The top disc of this turbomolecular rotor catches the gas and also carries the moving half of a magnetic bearing. Nitrogen arrives at 11.8 L/s per cm² of bladed area; at least 60 L/s must be captured.

Heights are from the disc below, which offers a flat 36 mm face:
- Shaft: 14.035 mm seat up to 8 mm.
- Fixed vanes: 1 to 4 mm, with a 19 mm bore. Keep 1 mm above them and 0.5 mm a side in the bore.
- Housing: 66 mm bore. Keep 0.5 mm at the tips.
- Titanium magnet keeper: its lower end sits at 12.7 mm. It measures 28.09 mm with its magnets in, and widens to 34.5 mm from 20.5 mm up.
- Fixed post on the axis: 17 mm wide from 9 mm, 18 mm from 12.5 mm.

Speed is 90,000 rpm, anticlockwise seen from the inlet, in high vacuum at up to 120 °C. Both fits must stay tight. 1,500 a year are needed.

This disc is there for speed, so its blades are steep and few: 22 at 40°, 6 mm high and 0.8 mm thick, upper edge leading. They run from 32 to 65 mm diameter. Their own pull at the root is 2,810 x 9,425² x (0.0325² - 0.016²) / 2 = 100 MPa. I use 7075-T6, turned and then five-axis milled.

Below the blades, an 18 mm collar passes through the fixed row and shrinks onto the shaft by 0.035 mm. It is thin, so spin opens it little.

Above, a cup with a 28 mm bore holds the keeper. Its wall is 1.5 mm, which keeps it inside the blade roots. The keeper is 0.09 mm oversize; if the cup took all of that, it would see 0.09 / 28 x 71,000 = 228 MPa before spin is added. That makes this bore the one to inspect closely.

A 20 mm recess between shaft bore and cup clears the fixed post. The cup's rim stops 1 mm below the keeper's head, so the keeper seats on the cup's floor.

The part in FreeCAD (millimetres):

```python
"""Inlet disc."""

import FreeCAD as App
import Part
from FreeCAD import Vector
from math import radians, sin

EDGE = 0.2  # broken edges
SHAFT_D = 14
SHAFT_TOP = 131
HUB_D = 18


class Row:
    def __init__(self, blades, angle, root, height, thick):
        self.blades = blades
        self.angle = angle
        self.root = root
        self.height = height
        self.thick = thick


LOW_ROTOR, MID_ROTOR, INLET_ROTOR = Row(30, 20, 23, 2, 0.5), Row(28, 30, 18, 3, 0.6), Row(22, 40, 16, 6, 0.8)
LOW_STATOR, MID_STATOR = Row(32, 20, 22.5, 2, 0.5), Row(30, 30, 17.5, 3, 0.5)
ROTOR_D = 65  # 306 m/s at the tips
BLADE_GAP, STAGES, LOW_Z = 1, 3, 82
LOW_PITCH = LOW_STATOR.height + LOW_ROTOR.height + 2 * BLADE_GAP
MID_PITCH = MID_STATOR.height + MID_ROTOR.height + 2 * BLADE_GAP
TOP_LEVEL = LOW_Z + STAGES * (LOW_PITCH + MID_PITCH)
INLET_DISC_Z = TOP_LEVEL - BLADE_GAP
OUTER_MAGNET_BORE = 19
POST_HEAD_TOP = 133
MAGNET_SPRING_H = 2.5  # a spring under the fixed post's magnets
FIXED_MAGNET_Z = POST_HEAD_TOP + MAGNET_SPRING_H
MAGNET_Z = FIXED_MAGNET_Z + 0.2  # the keeper's magnets sit this much above the post's, which preloads the rotor's ball bearing with 20 N
KEEPER_D = 28
KEEPER_HEAD_Z = 143.5
RIM_Z = KEEPER_HEAD_Z - 1  # of the inlet disc's cup
AXIS = Vector(0, 0, 1)


def stepped(origin, *steps, bore=False):
    """Turned contour as (diameter, z above origin), from steps of (diameter, top[, chamfer])."""
    way, points, low = -1 if bore else 1, [], 0
    for i, (d, top, *given) in enumerate(steps):
        c, high = given[0] if given else EDGE, top - origin
        proud = [c > 0 and (not 0 <= j < len(steps) or way * (d - steps[j][0]) > 2 * c) for j in (i - 1, i + 1)]
        points += [(d - 2 * way * c, low), (d, low + c)] if proud[0] else [(d, low)]
        points += [(d, high - c), (d - 2 * way * c, high)] if proud[1] else [(d, high)]
        low = high
    return points


def section(outside, inside):
    """Half section between two contours, to revolve."""
    points = [Vector(d / 2, 0, z) for d, z in outside + inside[::-1]]
    return Part.Face(Part.makePolygon(points + points[:1]))


def blade_seat(stator):
    """Height of a rotor disc's blades above its hub's underside."""
    return stator.height + 2 * BLADE_GAP


def blade(row, z):
    """One flat blade with its upper edge leading."""
    width = row.height / sin(radians(row.angle))
    one = Part.makeBox(ROTOR_D, width, row.thick, Vector(0, -width / 2, -row.thick / 2))
    one.rotate(Vector(0, 0, 0), Vector(1, 0, 0), row.angle)
    one.translate(Vector(0, 0, z + row.height / 2))
    band = Part.makeCylinder(ROTOR_D / 2, row.height, Vector(0, 0, z))
    band = band.cut(Part.makeCylinder(row.root - 0.5, row.height, Vector(0, 0, z)))
    band.rotate(Vector(0, 0, 0), AXIS, 180)  # keeps the seams off the blade
    return one.common(band)


def inlet_disc_contours(d):
    """The magnets swell their keeper by 0.05, which adds to its fit in the cup."""
    z = INLET_DISC_Z + blade_seat(MID_STATOR)
    return (stepped(INLET_DISC_Z, (HUB_D, z), (d, z + INLET_ROTOR.height, 0), (2 * INLET_ROTOR.root - 1, RIM_Z)),
            stepped(INLET_DISC_Z, (SHAFT_D, SHAFT_TOP), (OUTER_MAGNET_BORE + 1, MAGNET_Z), (KEEPER_D, RIM_Z), bore=True))


contours = inlet_disc_contours(2 * INLET_ROTOR.root)
row = INLET_ROTOR
stator = MID_STATOR

disc = section(*contours).revolve(Vector(0, 0, 0), AXIS, 360)
one = blade(row, blade_seat(stator))
blades = [one.rotated(Vector(0, 0, 0), AXIS, i * 360 / row.blades) for i in range(row.blades)]
disc = disc.multiFuse(blades).removeSplitter()

result = disc
Part.show(result)
```
